The neck joins a walking robot's torso to its head tray. Take x ahead of the torso's turning axis, y from the middle plane and heights from the torso's flat top.

On the torso stand two cross bosses, 6.8 mm thick, at x = -11.5 and 5.5, 5 mm up. Their end faces lie at y = ±9.5 and have 1.65 mm holes. A third boss at x = 12.6 reaches 5.8 mm up, from 7.5 mm on the right to 4.2 mm on the left.

The tray's flat underside lies 8.5 mm up, with 2.3 mm holes at x = -3 and 17.7, y = ±7.6. Four motor leads rise between x = -18 and -15, within 3.4 mm of the middle, and enter the tray just above.

The head weighs about 90 g, and pupils will lift the whole robot by it, which is 3 N. Head and neck must come off for repair. Volume: 20,000 a year. Tools may have two slides.

With the bosses' end faces 19 mm apart, a frame that drops over them locates itself. It is open above and below, so the leads pass straight up. Its side walls are 1.4 mm thick and leave 0.1 mm to the boss faces.

Four countersunk screws go in from the sides, so their heads lie flush. They take the robot's 3 N across their shanks and not along their threads.

Four pillars, 4.6 mm thick, grow from the side walls under the tray's holes. They run the frame's full 8.4 mm and take the tray's screws from above. The third torso boss passes between them.

It is moulded in ABS, 22 mm wide. The countersunk holes lie across the tool's opening, so each side needs a slide. That uses up the two allowed. The rear slopes backward, and a short tail runs on under the tray.

The model, in CadQuery:

```python
"""Neck. The torso's flat top lies at z = 100.5, not at 0."""

import cadquery as cq

WALL = 1.5
DRAFT = 0.6
PILOT = 1.65
CLEAR = 2.3
BOSS = 4.6
TORSO_TOP = 100.5
NECK_BOSSES = (-11.5, 5.5)
NECK_BOSS_Z = 105.5
NECK_BOSS_HALF = 9.5
NECK_FOOT, NECK_HALF, NECK_FRONT, NECK_REAR = TORSO_TOP + 0.1, 11, 21.1, (-18.4, -22.2)
NECK_SCREWS = [(x, y) for x in (-3, 17.7) for y in (-7.6, 7.6)]
TRAY_UNDER = 109


def pedestal(at, d, foot):
    """A round boss on a stalk of its own width."""
    (x, y), way = at, 1 if foot < at[1] else -1
    r = way * d / 2
    return (
        cq.Workplane("XY", origin=(0, 0, NECK_FOOT))
        .moveTo(x + r, y)
        .threePointArc((x, y + r), (x - r, y))
        .lineTo(x - r, foot)
        .lineTo(x + r, foot)
        .close()
        .extrude(TRAY_UNDER - NECK_FOOT, taper=DRAFT)
    )


def neck_body(inset):
    sections = []
    for z, rear, flare in zip((NECK_FOOT, TRAY_UNDER), NECK_REAR, (0, 0.1)):
        x0, x1 = rear + inset, NECK_FRONT - inset + flare
        sections.append(
            cq.Sketch()
            .rect(x1 - x0, 2 * (NECK_HALF - inset + flare))
            .vertices()
            .fillet(3.5 - inset)
            .moved(cq.Location(cq.Vector((x0 + x1) / 2, 0, z)))
        )
    heel = (
        cq.Workplane("XZ")
        .polyline([
            (NECK_REAR[0] - 0.1, NECK_FOOT),
            (NECK_FRONT + 1, NECK_FOOT),
            (NECK_FRONT + 1, TRAY_UNDER),
            (NECK_REAR[1] - 0.1, TRAY_UNDER),
        ])
        .close()
        .extrude(NECK_HALF + 1, both=True)
        .edges(cq.NearestToPointSelector((NECK_REAR[0], 0, NECK_FOOT)))
        .fillet(4)
    )
    return cq.Workplane("XY").placeSketch(*sections).loft(ruled=True).intersect(heel)


def neck_screw_hole(x, way):
    return (
        cq.Workplane("XY", origin=(x, 0, NECK_BOSS_Z))
        .polyline([
            (0, way * NECK_BOSS_HALF),
            (CLEAR / 2, way * NECK_BOSS_HALF),
            (CLEAR / 2, way * (NECK_HALF - 0.85)),
            (2.2, way * (NECK_HALF + 0.2)),
            (0, way * (NECK_HALF + 0.2)),
        ])
        .close()
        .revolve(360, (0, 0, 0), (0, 1, 0))
    )


# tail under the tray
tail = (
    cq.Workplane("XZ")
    .polyline([(-20, TRAY_UNDER), (-32, TRAY_UNDER), (-32, TRAY_UNDER - 1), (-20, TRAY_UNDER - 2)])
    .close()
    .extrude(5, both=True)
)

neck = neck_body(0).union(tail).cut(neck_body(WALL - 0.1))

for x, y in NECK_SCREWS:
    neck = neck.union(pedestal((x, y), BOSS, y * (NECK_HALF - 0.9) / abs(y)))

# For a tapping screw.
pilots = (
    cq.Workplane("XY", origin=(0, 0, TRAY_UNDER))
    .pushPoints(NECK_SCREWS)
    .circle(PILOT / 2)
    .extrude(NECK_FOOT + WALL - TRAY_UNDER, taper=DRAFT)
)
neck = neck.cut(pilots)

for x in NECK_BOSSES:
    for way in (-1, 1):
        neck = neck.cut(neck_screw_hole(x, way))

result = neck
```
